A drone of up to 18 kg stands on two runners. Each hangs from two struts and must bear a landing at twice the full weight.

Requirements, with positions measured from the runner's middle:

- The struts end in rings, 20 mm wide with 16.2 mm bores, centred at ±100 mm. The runner is glued into them.
- Outside each ring a foam sleeve, 102 mm long, is pushed on. It alone touches the ground.
- End caps will be made to suit.
- Load: 88 N upward on each sleeve, at worst at the runner's very end.
- As light as possible, since every gram costs flight time.
- 160 runners a year, used on wet grass and gravel.

A straight runner in two round rings is best made from stock tube, simply sawn to length. Phenolic laminate is about half as dense as aluminium and doesn't corrode on wet ground.

The outside is 16 mm, which leaves a 0.1 mm glue gap all round in the rings. The wall is 1 mm, giving a section modulus of 166 mm³. With the load at a sleeve's middle, 55 mm beyond the ring, the stress is 88 × 55 / 166 = 29 MPa. If the tip lands first, the lever grows to 106 mm and the stress to 56 MPa. The laminate bears about 100 MPa, so a thinner wall would leave little in hand.

The length is 432 mm. Each end then stands 106 mm out of its ring, room for the sleeve and 4 mm to spare. There are no holes: glue holds the rings, and a hole beside them would weaken the most loaded section.

The model, in CadQuery:

```python
"""Skid: the runner, along z. Its origin lies at one end, so the runner's middle is at z = 216."""

import cadquery as cq

SKID_L = 432
SKID_D = 16
SKID_WALL = 1

result = (
    cq.Workplane("XY")
    .circle(SKID_D / 2)
    .circle(SKID_D / 2 - SKID_WALL)
    .extrude(SKID_L)
)
```
